Close the gripping side of a robot thumb's long first segment. With x from the thumb's base pivot and z toward the gripping side, the housing below is 26.6 mm wide and its rim lies at z = 6. Two metal rails come up to the same height, from x = 21 to 47 and 7.85 to 11.75 mm either side of the middle, with 2.3 mm holes at x = 24.5 and 43.5, y = ±9.8; the housing has bosses below them. A servo 12 mm wide rocks between the rails. Its top stands highest with the thumb open: z = 11.1 at x = 17, rising to 12.3 at x = 48. It must be free toward the base. On each side of it swings a flat link, 6.25 to 7.75 mm from the middle, whose upper edge reaches z = 6.3 at x = 19 and drops below the rim by x = 21. The lid covers from x = 19 to about 73. Annual quantity 1,000, indoor use.

Most of the lid can be low, but the servo stands 6.3 mm above the rim. Raising the whole lid would make the thumb thick where it faces the palm, so I keep a plate 3 mm high and add a hood over the servo only, from x = 19.5 to 50. Its roof rises by 2° along with the servo's top and leaves about 0.4 mm at the far end. The hood is open toward the base.

It is moulded in PC-ABS, with 1.3 mm walls in the hood, 0.95 mm where the recesses of the screw heads cut into them, and the plate hollowed to 1.5 mm. The hollow reaches 11.8 mm either side of the middle, so that the edges are 1.5 mm thick too. If it ended at 10 mm, it would leave solid edges 3.3 mm wide and 3 mm high, which would sink and warp the lid. Four bosses stand on the rails, and long tapping screws run through lid and rails into the housing's bosses, so one set of screws holds both covers. The heads sit in recesses, 1.1 mm above the rim. All faces draw along z, so a two-plate mould is enough.

CAD program (build123d, mm):

```python
"""Thumb lid."""

import cmath
import math
from build123d import *

DRAFT = math.tan(math.radians(1))
M2_CLEAR = 2.2
TAPPING_CLEAR = 2.4
TAPPING_HEAD = 4.6
SUNK_HEAD = 2.24  # ISO 10642, in diameters
COVER_WALL = 1.3
SCREW_SUNK = 0.4
RAIL_IN = 7.85
RAIL_PAD_X = (21, 47)
THUMB_ARCH = (13.3, -17, 10.5, 6)
HOUSING_SCREWS, LID_X, LID_T = [(x, y) for x in (24.5, 43.5) for y in (-9.8, 9.8)], (19, 73), 3
HOOD_X, HOOD_HALF, HOOD_TOP, HOOD_R, HOOD_RISE = (19.5, 50), 7.8, 13, 4.4, 2  # over the servo's motor


def joint(frame, x, z=0, bend=0):
    return frame * Pos(x, 0, z) * Rot(0, -bend, 0)


def belt(circles):
    """The face inside a belt laid anticlockwise round corners (u, v) and circles (u, v, r); a negative r is a hollow."""
    circles = [(complex(*c[:2]), c[2] if len(c) > 2 else 0) for c in circles]
    runs = []
    for (a, ra), (b, rb) in zip(circles, circles[1:] + circles[:1]):
        out = cmath.rect(1, cmath.phase(b - a) - math.acos((ra - rb) / abs(b - a)))
        runs.append((a + ra * out, b + rb * out))
    edges = []
    for (a, b), (c, _) in zip(runs, runs[1:] + runs[:1]):
        a, b, c = (Vector(p.real, p.imag) for p in (a, b, c))
        edges.append(Edge.make_line(a, b))
        if (c - b).length > 1e-6:
            edges.append(Edge.make_tangent_arc(b, b - a, c))
    return Face(Wire(edges))


def oblong(u0, u1, v0, v1, r=0):
    return [(u0 + r, v0 + r, r), (u1 - r, v0 + r, r), (u1 - r, v1 - r, r), (u0 + r, v1 - r, r)]


def across(circles, half, mode=Mode.ADD):
    """Extrudes an outline in x and z to both sides."""
    return extrude(Plane.XZ * Pos(0, 0, -half) * belt(circles), 2 * half, dir=(0, -1, 0), mode=mode)


def upward(circles, z0, z1, mode=Mode.ADD):
    """Extrudes an outline in x and y."""
    return extrude(Pos(0, 0, z0) * belt(circles), z1 - z0, dir=(0, 0, 1), mode=mode)


def turned(profile, origin=(0, 0, 0), way=(0, 0, 1), mode=Mode.ADD):
    """Revolves a profile (diameter, distance along the way) about an axis."""
    plane = Plane(origin, z_dir=way)
    face = Face(Wire.make_polygon([plane.from_local_coords((d / 2, 0, h)) for d, h in profile]))
    return revolve(face, Axis(origin, way), mode=mode)


def taper(origin, way, d, length, draft, mode):
    """A drafted boss or core pin, which grows along the way if the draft is positive."""
    turned([(0, 0), (d, 0), (d + 2 * draft * length, length), (0, length)], origin, way, mode)


def flank_pin(x, z, flank, way):
    """The room of an M2 countersunk screw in a cover's flank."""
    top, head = flank - SCREW_SUNK, 2 * SUNK_HEAD
    with BuildPart() as pin:
        turned([(0, flank - 2.5), (M2_CLEAR, flank - 2.5), (M2_CLEAR, top - (head - M2_CLEAR) / 2), (head, top), (head + 0.2, top + 3), (0, top + 3)], (x, 0, z), (0, way, 0))
    return pin.part


def hood(wall=0):
    """The lid's hood, open toward the thumb's base; with a wall, the room under it."""
    (start, end), rim, y, z = HOOD_X, THUMB_ARCH[3], HOOD_HALF - HOOD_R, HOOD_TOP - HOOD_R
    start, end, foot = start - 3 * wall, end - wall, rim - wall
    vault = belt([(wall - HOOD_HALF - 0.2, 0), (HOOD_HALF + 0.2 - wall, 0), (y, z, HOOD_R - wall), (-y, z, HOOD_R - wall)])
    with BuildPart() as cap:
        extrude(joint(Pos(), HOOD_X[0], 0, HOOD_RISE) * (Plane.YZ * vault), end, both=True)
        across([(start, foot), (end + 0.3, foot), (end, rim + 10), (start + 0.3, rim + 10)], 15, Mode.INTERSECT)
    return cap.part


def lid_skin():
    half, rim = THUMB_ARCH[0], THUMB_ARCH[3]
    with BuildPart() as skin:
        extrude(Pos(0, 0, rim) * belt(oblong(*LID_X, -half, half, 2.5)), LID_T, taper=3)
        fillet(skin.faces().sort_by(Axis.Z)[-1].edges(), 1.2)
        add(hood())
        for x, y in HOUSING_SCREWS:
            taper((x, y, rim + 1.1), (0, 0, 1), TAPPING_HEAD, HOOD_TOP - rim, DRAFT, Mode.SUBTRACT)
    return skin.part


def lid_hollow():
    half, rim = THUMB_ARCH[0] - 1.5, THUMB_ARCH[3]  # leaves the edges as thick as the plate
    with BuildPart() as hollow:
        extrude(Pos(0, 0, rim - 0.5) * belt(oblong(LID_X[0] - 3, LID_X[1] - 1.5, -half, half, 1.5)), 2, taper=3)
        for x, y in HOUSING_SCREWS:
            taper((x, y, rim - 1), (0, 0, 1), 6.6, LID_T, 3 * DRAFT, Mode.SUBTRACT)
            taper((x, y, rim + 2), (0, 0, -1), TAPPING_CLEAR, 2.5, DRAFT, Mode.ADD)
        add(hood(COVER_WALL))
        upward(oblong(*RAIL_PAD_X, -RAIL_IN, RAIL_IN), rim - 0.5, rim + 0.35)
    return hollow.part


skin = lid_skin()
hollow = lid_hollow()
screws = ()
flank = 0

with BuildPart() as cover:
    add(skin)
    add(hollow, mode=Mode.SUBTRACT)
    for x, z in screws:
        for way in (-1, 1):
            add(flank_pin(x, z, flank, way), mode=Mode.SUBTRACT)

result = cover.part
```
